This bracket stands on the end of a shelf and holds the pad against which a loader presses parts with 50 N, and a jam with up to 141 N, 99 mm above the shelf's underside. From that underside and the centreline, the shelf's end face is 94 mm wide and 10 mm high, with M5 threads 30 mm and 4 mm dowels 20 mm to each side, 5 mm up; a support plate ends level with the underside; a cylinder 74 mm wide passes through between 15 and 48 mm up, with a switch cable on top; and the pad's M4 screws come on a 60 mm square centred 99 mm up. An M8 x 1 sensor enters 108 mm up and must be locked and changed with the pad on, a hose fitting 15 mm across passes 90 mm up, and a small ledge brings M4 screws 10 mm to each side, 66 mm up; 20 a year, dry.

The cylinder has to pass, so the bracket is a frame: 10 mm plate, 94 mm wide and 145.7 mm high, with a 78 x 40 mm window. That leaves 2 mm beside and below the cylinder and 5 mm above it for the cable. The two legs are 8 mm wide. Under 141 N, 86 mm above the window's lower edge, they see 12,126 N·mm / 267 mm³ = 45 MPa.

The foot stands 0.3 mm clear of the support plate, so only the dowels set the height. One dowel has a round hole, the other a slot.

The sensor screws into its own thread. The pad covers one face, so I lock the sensor from the side edge: a hole 6.6 mm wide for 32 mm, then an M6 thread that breaks into the sensor's. The hose fitting passes through a 16 mm hole. All is milled from 6061-T6 and anodised, with the fits masked.

The model, in CadQuery:

```python
"""Upright."""

import cadquery as cq

CLEARANCE = {2: 2.2, 3: 3.4, 4: 4.5, 5: 5.5, 6: 6.6, 8: 9}  # ISO 273
DOWEL_DEPTH = 7
DOWEL_FREE = 4.02
DOWEL_SLOT_W, DOWEL_SLOT_L = 4.04, 5.5  # the second dowel of a pair only clocks
LEAD_IN = 0.5
WIDTH = 94  # shelf, upright and pad
PLATE_H = 137
SHELF_T = 10
SHELF_TOP = PLATE_H + SHELF_T
RISER_T = 5
BODY_H = 33
AXIS_Z = SHELF_TOP + RISER_T + BODY_H / 2
TUBE_Z = 236  # the pad's centre, above the support plate's lower edge
UPRIGHT_T, CORNER_R = 10, 8
UPRIGHT_RELIEF = 0.3  # its foot stands clear of the mounting plate, so only the dowels set its height
UPRIGHT_H = TUBE_Z + WIDTH / 2 - PLATE_H
WINDOW_W, WINDOW_H, WINDOW_R = 78, 40, 3.5
WINDOW_Z = AXIS_Z + 1.5  # a loose switch and its lead pass over the cylinder
UPRIGHT_SCREW_Y = [-30, 30]
UPRIGHT_DOWEL_Y = [-20, 20]
PAD_SCREWS = [(i * 30, k * 30) for i in (-1, 1) for k in (-1, 1)]
SUCTION_Z, SENSOR_Z = (TUBE_Z + side * 9 for side in (-1, 1))
FITTING_HOLE = 16
SENSOR_D = 8
LOCK_D = 6
LOCK_ACCESS, LOCK_DEPTH = 32, 45
BRACKET_TOP = 216
BRACKET_SCREW_Y = [-10, 10]
BRACKET_SCREW_DROP = 13

LOCK_MOUTH = (UPRIGHT_T / 2, WIDTH / 2, SENSOR_Z - PLATE_H)

window = (
    cq.Workplane("YZ")
    .moveTo(0, WINDOW_Z - PLATE_H)
    .rect(WINDOW_W, WINDOW_H)
    .extrude(UPRIGHT_T)
    .edges("|X")
    .fillet(WINDOW_R)
)

upright = (
    cq.Workplane("YZ")
    .moveTo(0, (UPRIGHT_H + UPRIGHT_RELIEF) / 2)
    .rect(WIDTH, UPRIGHT_H - UPRIGHT_RELIEF)
    .extrude(UPRIGHT_T)
    .edges("|X and >Z")
    .fillet(CORNER_R)
    .cut(window)
    .pushPoints([(y, SHELF_T / 2) for y in UPRIGHT_SCREW_Y])
    .circle(CLEARANCE[5] / 2)
    .cutBlind(UPRIGHT_T)
    .pushPoints([(UPRIGHT_DOWEL_Y[0], SHELF_T / 2)])
    .circle(DOWEL_FREE / 2)
    .cutBlind(UPRIGHT_T)
    .pushPoints([(UPRIGHT_DOWEL_Y[1], SHELF_T / 2)])
    .slot2D(DOWEL_SLOT_L, DOWEL_SLOT_W)
    .cutBlind(DOWEL_DEPTH)
    .pushPoints(
        [(y, TUBE_Z - PLATE_H + z) for y, z in PAD_SCREWS]
        + [(y, BRACKET_TOP - BRACKET_SCREW_DROP - PLATE_H) for y in BRACKET_SCREW_Y]
    )
    .circle(4 / 2)
    .cutBlind(UPRIGHT_T)
    .pushPoints([(0, SENSOR_Z - PLATE_H)])
    .circle(SENSOR_D / 2)
    .cutBlind(UPRIGHT_T)
    .pushPoints([(0, SUCTION_Z - PLATE_H)])
    .circle(FITTING_HOLE / 2)
    .cutBlind(UPRIGHT_T)
    .faces("<X")
    .edges(cq.selectors.NearestToPointSelector((0, 0, SUCTION_Z - PLATE_H)))
    .chamfer(LEAD_IN)
    .copyWorkplane(cq.Workplane("ZX", origin=LOCK_MOUTH))
    .cboreHole(LOCK_D, CLEARANCE[LOCK_D], LOCK_ACCESS, LOCK_DEPTH)
)

result = upright
```
